- Core of a prosthetic forearm: joins the wrist to two outer half-shells, houses the battery and ends the limb's space. 300 a year.
- Datum: arm axis, x = 0 at the hand's seam, elbow toward −x.
- Wrist ring: 48 mm bore from x −15 to −8.2, with eight radial 3 × 10 screws at x −11.8; heads at radius 27.3. Inside it the wrist's hub and turning retainer, 33 mm across, reach back to x −22, the retainer's screw heads to −24.4.
- Half-shells: inner radius 25.1 at x −15, 30.4 at −102, 31.1 at −113; eight more such screws at x −20. A lace pulls each shell in by 1.2 mm at −113. The gaps between them are 3.4 mm wide.
- Battery: 69 × 37.6 × 19 mm, x −101 to −32, put in from below behind a hooked sliding door. A key rib, 1.2 mm high, stands on one side at x −60 to −57. Two 3 mm contact pins at its front, on the axis and 5 mm above.
- The limb ends at x −105 and sweats. The near socket, which holds the rest of it, begins at x −113.4 with a bore of radius 26.7.
- Two 1.3 mm sensor leads pass from outside into the wrist's 11 mm bore.
- Load: 78.5 N, 125 mm ahead of the seam.

The load bends the wrist joint with 78.5 N × 137 mm = 10.8 N m, so the front is a thick ring, from radius 17 to 23.85 mm inside the wrist. The 10 mm screws end just inside it. Behind the ring the wall thins to 2.8 mm.

I sinter it in PA12: the battery bay, door notches and vents need no tools. It stands on its cup, so that the 47.7 mm spigot comes out round.

The outside falls away from the shells, from nothing at x −24 to 1.2 mm at −113, which leaves the lace its travel. A ridge, 2 mm wide and 0.8 mm high, runs in each gap and leaves 0.7 mm a side. Fifteen flutes, 1.6 mm deep, lighten the wall; thirteen are pierced for air.

The battery bay has 1.4 mm walls, 0.3 mm of play and a slot for the pack's key rib. Each sensor lead runs in a flute, sinks through a 2.4 mm slot and enters by a window near the wrist. A dished floor closes the limb's end.

The part in CadQuery (millimetres):

```python
"""Far socket."""

import math
import cadquery as cq

WRIST_TEETH = 51
WRIST_STEP = 360 / WRIST_TEETH
FRAME_ROLL = 33
HAND_ROLL = 40
WRIST_ROLL = HAND_ROLL + 2 * WRIST_STEP
GAP = 0.3  # between printed pieces that move on each other
SINK = 0.2  # a countersunk head below a curved face
PILOT = 0.8  # pilot hole of a thread-forming screw, over its diameter
GLUE_GAP = 0.1
WRIST_R = 27.5
WRIST_LENGTH, WRIST_SPIGOT_R, WRIST_WEB = 15, 24, (-8.2, -5)
WRIST_SCREW_X, WRIST_SCREWS = -11.8, [22.5 + 45 * k for k in range(8)]
FRAME_START = -15.2
FRAME_END = -171
FRAME_OUTLINE = [(FRAME_START, 27.6), (-102, 32.9), (-112, 35.6), (-125, 36.5), (-129, 34.9), (-134, 36.3), (-150, 39.4), (FRAME_END, 41.3)]
FRAME_BORE = [(FRAME_START, 25.1), (-102, 30.4), (-128, 32), (-150, 36.8), (FRAME_END, 38.8)]
FRAME_SCREW_X, FRAME_SCREWS = -20, (-63.5, -16.5, 16.5, 63.5)
SOCKET_PLAY, SOCKET_WALL, SOCKET_SPLIT = 0.1, 2.8, -113
SQUEEZE = 1.2
RING_END, RING_BORE_R, SOCKET_SCREW = -24, 17, (3, 10)
CUP_X, CUP_FLAT_R = (-102.5, -105), 15
FLUTES, FLUTE_D, FLUTE_DEPTH, SOCKET_VENT_D = 20, 5, 1.6, 2.5
RIDGE_X, RIDGE_W, RIDGE_H = (-108, -26), 2, 0.8
PACK_X, PACK_W, PACK_H = (-101, -32), 19, 37.6
BAY_WALL, BAY_END = 1.4, (-30.7, -28.7)
CONTACT_Z = (5, 0)
CONTACT_D = 3
PACK_KEY_X = (-60, -57)
DOOR_SLIDE = 3.3
HOOKS_X = (-93, -49)
HOOK_LENGTH = 3
HOOK_Z = (17.5, 19.5)
DOOR_LEG_X = -74
DOOR_LEG_END = 14.8
DOOR_BARB = 0.7
DOOR_BARB_H = 2.2
LEAD_ANGLE = 2 * 360 / FLUTES
LEAD_GROOVE = 2.4
LEAD_WINDOW_X, LEAD_WINDOW_W = (-28.5, -23.5), 5.6  # lets a lead's plug into the forearm
LEAD_SLOT_X, LEAD_SLOT_R = -44, 21.5  # from here to the window a lead sinks in a slot, cut through the wall down to this radius
FAR = 120


def both(half):
    return -half, half


def radius_at(line, x):
    """The radius of an outline of (x, radius) points at x."""
    (x0, r0), (x1, r1) = next((pair for pair in zip(line, line[1:]) if x >= pair[1][0]), line[-2:])
    return r0 + (r1 - r0) * (x - x0) / (x1 - x0)


def roll(angle):
    """A turn about the arm's axis."""
    return cq.Location((0, 0, 0), (1, 0, 0), angle)


def radial(x, angle, r):
    """A place on the arm's circumference, with z pointing outward."""
    return roll(angle) * cq.Location((x, 0, r))


def placed(tool, places):
    """Copies of a solid, one at each place."""
    return cq.Workplane().newObject([tool.val().moved(place) for place in places])


def slab(x, y, z):
    """A box between limits."""
    return cq.Workplane().box(x[1] - x[0], y[1] - y[0], z[1] - z[0], centered=False).translate((x[0], y[0], z[0]))


def rod(d, z):
    """A cylinder along z, between limits."""
    return cq.Workplane("XY", origin=(0, 0, z[0])).circle(d / 2).extrude(z[1] - z[0])


def across(profile, half):
    """A profile of (x, z) points, extruded to both sides along y."""
    return cq.Workplane("XZ").polyline(profile).close().extrude(half, both=True)


def frame_r(x):
    return radius_at(FRAME_OUTLINE, x)


def socket_r(x):
    return radius_at(FRAME_BORE, x) - SOCKET_PLAY


def far_r(x):
    """The far socket falls away from the frames toward the lace."""
    return socket_r(x) - SQUEEZE * max(0, (RING_END - x) / (RING_END - SOCKET_SPLIT))


FRAME_TAPER = math.degrees(math.atan2(FRAME_OUTLINE[1][1] - FRAME_OUTLINE[0][1], FRAME_OUTLINE[0][0] - FRAME_OUTLINE[1][0]))
LOWER = roll(180)


def on_frame(x, angle):
    """A screw's head, flush with the frames' long taper."""
    return radial(x, angle, frame_r(x) - SINK) * cq.Location((0, 0, 0), (0, 1, 0), FRAME_TAPER)


def flute_angles():
    return [360 * k / FLUTES for k in range(FLUTES)]


def flute_cutter(start, end):
    """A round-ended groove on top of the socket."""
    a, b = (cq.Vector(x, 0, far_r(x) + FLUTE_D / 2 - FLUTE_DEPTH) for x in (start, end))
    r, length = FLUTE_D / 2, (b - a).Length
    return (
        cq.Workplane(cq.Plane(origin=a, xDir=b - a, normal=(0, 1, 0)))
        .moveTo(-r, 0)
        .threePointArc((-r * math.sqrt(0.5), r * math.sqrt(0.5)), (0, r))
        .lineTo(length, r)
        .lineTo(length, 0)
        .close()
        .revolve(360, (0, 0, 0), (1, 0, 0))
    )


FRAME_HEADS = [half * on_frame(FRAME_SCREW_X, angle) for half in (roll(0), LOWER) for angle in FRAME_SCREWS]
WRIST_HEADS = [radial(WRIST_SCREW_X, WRIST_ROLL - FRAME_ROLL + angle, WRIST_R - SINK) for angle in WRIST_SCREWS]
CUP_RIM_R = far_r(SOCKET_SPLIT) - SOCKET_WALL - 0.3
BAY_HALF = PACK_W / 2 + GAP


def pack_outline(x, play=0):
    """Section of the battery bay, open toward the lower frame."""
    return cq.Workplane("YZ", origin=(x, 0, 0)).center(0, (PACK_H - FAR) / 2 + play).slot2D(FAR, PACK_W + 2 * play, 90)


def door_barbs(x, z, play=0):
    """A ridge on each of the door's two legs, which slopes both ways."""
    root, tip = BAY_HALF - 0.1, BAY_HALF - 0.1 + DOOR_BARB + play
    return (
        cq.Workplane("XY", origin=(x, 0, z[0]))
        .polyline([(-0.3 - DOOR_BARB - 2 * play, root), (0.3 + DOOR_BARB + 2 * play, root), (0.3 + play, tip), (-0.3 - play, tip)])
        .close()
        .extrude(z[1] - z[0])
        .mirror("XZ", union=True)
    )


spigot_r, front = WRIST_SPIGOT_R - 0.15, WRIST_WEB[0] - 0.2
outside = [(front, spigot_r - 0.6), (front - 0.6, spigot_r), (-WRIST_LENGTH, spigot_r), *[(x, far_r(x)) for x in (-WRIST_LENGTH, RING_END, FRAME_BORE[1][0], SOCKET_SPLIT)]]
inside = [(front, RING_BORE_R), (RING_END, RING_BORE_R), *[(x, far_r(x) - SOCKET_WALL) for x in (RING_END - 3, CUP_X[0])], (CUP_X[0], 0)]
fluted = [angle for angle in flute_angles() if abs(angle - 180) > 30 and angle % 180 != 90]

body = (
    cq.Workplane("XZ")
    .moveTo(CUP_X[1], 0)
    .lineTo(CUP_X[1], CUP_FLAT_R)
    .tangentArcPoint((SOCKET_SPLIT, CUP_RIM_R), relative=False)  # cup for the end of the limb
    .polyline([*reversed(outside), *inside], includeCurrent=True)
    .close()
    .revolve(360, (0, 0, 0), (1, 0, 0))
)

# battery bay
envelope = (
    cq.Workplane("XZ")
    .polyline([(0, 0), (0, far_r(0) - 1), (SOCKET_SPLIT, far_r(SOCKET_SPLIT) - 1), (SOCKET_SPLIT, 0)])
    .close()
    .revolve(360, (0, 0, 0), (1, 0, 0))
)
bay = pack_outline(CUP_X[0] - 1, GAP + BAY_WALL).extrude(BAY_END[1] - CUP_X[0] + 1).intersect(envelope)
body = body.union(bay)
body = body.cut(pack_outline(PACK_X[0] - GAP, GAP).extrude(BAY_END[0] - PACK_X[0] + GAP))
body = body.cut(slab((PACK_KEY_X[0] - GAP, PACK_KEY_X[1] + GAP), (0, BAY_HALF + BAY_WALL + 0.1), (-FAR, (PACK_H - PACK_W) / 2 + GAP)))

for x in HOOKS_X:  # each of the door's hooks comes down a notch, and slides under the wall
    shut, mouth, end = x - GAP, x + DOOR_SLIDE - 0.2, x + DOOR_SLIDE + HOOK_LENGTH + GAP
    notch = across([(shut, HOOK_Z[0] - GAP), (end, HOOK_Z[0] - GAP), (end, FAR), (mouth, FAR), (mouth, HOOK_Z[1] + 0.1), (shut, HOOK_Z[1] + 0.1)], BAY_HALF + BAY_WALL + 0.1)
    body = body.cut(placed(notch, [LOWER]))
for x, top in ((DOOR_LEG_X, DOOR_LEG_END + DOOR_BARB_H + GAP), (DOOR_LEG_X + DOOR_SLIDE, FAR)):  # notches for its barbs, shut and open
    body = body.cut(placed(door_barbs(x, (DOOR_LEG_END - GAP, top), 0.1), [LOWER]))

contacts = (
    cq.Workplane("YZ", origin=(BAY_END[0], 0, 0))
    .pushPoints([(0, z) for z in CONTACT_Z])
    .circle((CONTACT_D + GLUE_GAP) / 2)
    .extrude(BAY_END[1] - BAY_END[0])
)
body = body.cut(contacts)

# ridges in the gaps between the frames
ridge = across([(x, far_r(x) + rise) for x, rise in ((RIDGE_X[0], -1), (RIDGE_X[0], RIDGE_H), (RIDGE_X[1], RIDGE_H), (RIDGE_X[1], -1))], RIDGE_W / 2)
body = body.union(placed(ridge, [roll(90), roll(-90)]))

body = body.cut(placed(flute_cutter(RING_END - 6, SOCKET_SPLIT - 3), [roll(angle) for angle in fluted]))
vents = [radial(x, angle, far_r(x)) for angle in fluted if abs(angle - 180) > 40 for x in range(-50, -100, -15)]
body = body.cut(placed(rod(SOCKET_VENT_D, (-SOCKET_WALL - 1, 1)), vents))

leads = [roll(LEAD_ANGLE), roll(LEAD_ANGLE + 180)]
body = body.cut(placed(slab((LEAD_SLOT_X, LEAD_WINDOW_X[0]), both(LEAD_GROOVE / 2), (LEAD_SLOT_R, FAR)), leads))
body = body.cut(placed(slab(LEAD_WINDOW_X, both(LEAD_WINDOW_W / 2), (0, FAR)), leads))

body = body.cut(placed(rod(SOCKET_SCREW[0] * PILOT, (-SOCKET_SCREW[1] - 0.8, 0)), WRIST_HEADS + FRAME_HEADS))

result = body
```
